- The upright duct behind a combine's grain tank. A screw lifts grain through it, and the unloading boom turns on top of it.
- Datum: where its axis crosses the axis of the tank's level outlet.
- Outlet: tube of 194 outside and 190 inside, at a right angle.
- Screw: 170 across.
- A round head plate for the boom's slewing ring lies on top, 1,520 above the datum.
- A stay ties it to the tank at 1,420. Its end is hollowed to a circle of 194.2 and welded to the tube's tank side; it doesn't reach round the tube.
- The boom brings 3.5 kN m of bending from any direction; allow double while driving.
- Outdoors, with dry abrasive grain inside; 300 a year.

The duct doubles as the boom's mast, so the question is whether a thin tube is strong enough. The bending is greatest at the stay. Tube of 194 x 2 has a modulus of 57 cm³, which gives 61 MPa, or 122 MPa when doubled. S235 carries that. Below the stay the bending fades toward the outlet.

The same tube leaves 10 round the screw and matches the outlet's bore, so grain meets no step. A separate mast beside a lighter duct would add a part and the brackets to join them.

The foot is sawn at 45° to meet the outlet's mitre in a square elbow. The top is sawn square at 1,520, so the head plate sits true before it is welded.

CAD program (build123d, mm):

```python
"""Column."""

from functools import cache
from typing import NamedTuple
from build123d import *

X, Y, Z = Vector(1, 0, 0), Vector(0, 1, 0), Vector(0, 0, 1)


def along(point, way, across=None):
    """A place whose z axis points the given way."""
    way = Vector(way).normalized()
    across = across or (X if abs(way.X) < 1e-6 else Y if abs(way.Y) < 1e-6 else Z.cross(way))
    return Location(Plane(point, x_dir=across, z_dir=way))


def span(x0, x1, y0, y1, corner=0):
    return [(x0, y0, corner), (x1, y0, corner), (x1, y1, corner), (x0, y1, corner)]


class Bar(NamedTuple):
    """A length of stock from start to end. size: (w, h, wall) of a box section or (d, wall) of a tube; cuts: normals of slanted ends."""

    start: tuple
    end: tuple
    size: tuple
    cuts: tuple = (None, None)
    across: Vector = None

    @property
    def place(self):
        return along(self.start, Vector(self.end) - Vector(self.start), self.across)

    @property
    def length(self):
        return (Vector(self.end) - Vector(self.start)).length


TANK_SCREW = (860, 800)
UNLOADER_TUBE = (194, 2)
COLUMN_X = 2530
SLEW_Z = 2330
FLANGE_T = 10
COLUMN_FOOT = Vector(COLUMN_X, *TANK_SCREW)
COLUMN = Bar(COLUMN_FOOT, (COLUMN_X, TANK_SCREW[0], SLEW_Z - FLANGE_T), UNLOADER_TUBE, (X + Z, None))


def outline(points):
    """A flat face through (x, y) corners; a third number rounds that corner."""
    face = Face(Wire.make_polygon([p[:2] for p in points]))
    for radius in {p[2] for p in points if len(p) > 2 and p[2]}:
        spots = [Vector(p[:2]) for p in points if p[2:] == (radius,)]
        face = face.fillet_2d(radius, [v for v in face.vertices() if any((Vector(v) - s).length < 1e-4 for s in spots)])
    return face


def stock(bar):
    """A sawn box section, tube or rod along z."""
    *size, wall = bar.size
    if len(size) == 2:
        w, h = size[0] / 2, size[1] / 2
        face = outline(span(-w, w, -h, h, 2 * wall))
        face = Face(face.outer_wire(), [outline(span(wall - w, w - wall, wall - h, h - wall, wall)).outer_wire()]) if wall else face
    else:
        face = Face(Wire.make_circle(size[0] / 2), [Wire.make_circle(size[0] / 2 - wall)] if wall else [])
    extra = [2 * max(size) if normal else 0 for normal in bar.cuts]
    extrude(Pos(0, 0, -extra[0]) * face, amount=bar.length + sum(extra), dir=Z)
    for z, normal, keep in zip((0, bar.length), bar.cuts, (Keep.TOP, Keep.BOTTOM)):
        if normal:
            own = Plane(bar.place)
            normal = Vector([Vector(normal).dot(axis) for axis in (own.x_dir, own.y_dir, own.z_dir)])
            split(bisect_by=Plane((0, 0, z), z_dir=normal if normal.Z > 0 else -normal), keep=keep)


@cache
def make_column():
    with BuildPart() as piece:
        stock(COLUMN)
    return piece.part


result = make_column()
```
